Inside a serving robot, the controller and a speech board stand upright facing a service hatch, and this part carries both. Take the datum midway between two 20 mm posts, on their rear faces, seen from the hatch: the posts offer M4 threads at 108 mm to each side and 125 mm up and down. The controller (200 x 110 mm) is centred 62 mm up, with six fixings in columns 94 mm and rows 70 mm apart; the speech board's four fixings are 46 x 36 mm apart, centred 56 mm right and 75 mm down. Thin speaker leads pass forward beside it. Two level cable combs lie 141 mm below and 143 mm above the datum, each on two M4 screws 150 mm apart and 17 mm behind the posts' faces. Free space is 400 mm wide, 105 mm deep, and from 215 mm below to 260 mm above. Yearly need: 150.

The boards need an upright face and the combs need two level ones, so a shallow channel gives all three from one sheet. It is 1.9 mm aluminium, laser-cut with two bends.

The panel is 236 mm wide, which covers both posts to their outer faces, and 286 mm high. That puts the top of its upper lip at 143 mm for one comb and the upper side of its lower lip at 141 mm for the other. The lips are 28 mm deep, so the comb screws at 17 mm have metal on both sides, and they stiffen the sheet between the posts.

The sheet is too thin for good M4 threads. The lips get 5.4 mm holes for clinch nuts, and the face gets ten 4.2 mm holes for pressed-in standoffs. A 14 mm hole beside the speech board takes a grommet for the speaker leads. The lips' free corners are rounded to 8 mm for the hands that work there. The cut edges that those hands meet must also be broken by 0.3 mm, which the program leaves out.

CAD program (CadQuery, mm):

```python
"""Electronics panel, drawn lying flat. The origin is the datum between the posts; x is to the right as seen from the hatch, y up, z toward the hatch."""

import cadquery as cq

T14 = 1.9
CLEAR = {3: 3.4, 4: 4.5, 5: 5.5, 6: 6.6, 2.9: 3.2}  # clearance holes
CLINCH = {4: (5.4, 7.9), 5: (6.4, 8.7)}
STANDOFF_D = 4.2
POST_X = 108
POST_W = 20
PANEL_H = 286
PANEL_LIP = 28
PANEL_SCREW_PITCH = 250
BOARD_V = 62
BOARD_HOLES = (94, 70)
VOICE_AT = (56, -75)
VOICE_HOLES = (46, 36)
GROMMET_AT = (6, -75)
GROMMET_D = 14
COMB_SCREW_PITCH = 150
COMB_SCREW_IN = 17
PANEL_W = 2 * POST_X + POST_W

COMB_HOLES = [(s * COMB_SCREW_PITCH / 2, 0) for s in (-1, 1)]

inside = (
    cq.Workplane("XY", origin=(0, 0, T14))
    .box(PANEL_W, PANEL_H - 2 * T14, PANEL_LIP, centered=(True, True, False))
    .edges("|X and <Z")
    .fillet(T14)
)

panel = (
    cq.Workplane("XY")
    .box(PANEL_W, PANEL_H, PANEL_LIP, centered=(True, True, False))
    .edges("|X and <Z")
    .fillet(2 * T14)
    .cut(inside)
    .edges("|Y and >Z")
    .fillet(8)
)

panel = (
    panel.copyWorkplane(cq.Workplane("XY"))
    .rarray(2 * POST_X, PANEL_SCREW_PITCH, 2, 2)
    .circle(CLEAR[4] / 2)
    .cutBlind(T14)
    .copyWorkplane(cq.Workplane("XY", origin=(0, BOARD_V, 0)))
    .rarray(*BOARD_HOLES, 3, 2)
    .circle(STANDOFF_D / 2)
    .cutBlind(T14)
    .copyWorkplane(cq.Workplane("XY", origin=(*VOICE_AT, 0)))
    .rarray(*VOICE_HOLES, 2, 2)
    .circle(STANDOFF_D / 2)
    .cutBlind(T14)
    .copyWorkplane(cq.Workplane("XY", origin=(*GROMMET_AT, 0)))
    .circle(GROMMET_D / 2)
    .cutBlind(T14)
    # through both lips
    .copyWorkplane(cq.Workplane("XZ", origin=(0, PANEL_H / 2, COMB_SCREW_IN)))
    .pushPoints(COMB_HOLES)
    .circle(CLINCH[4][0] / 2)
    .cutBlind(PANEL_H)
)

result = panel
```
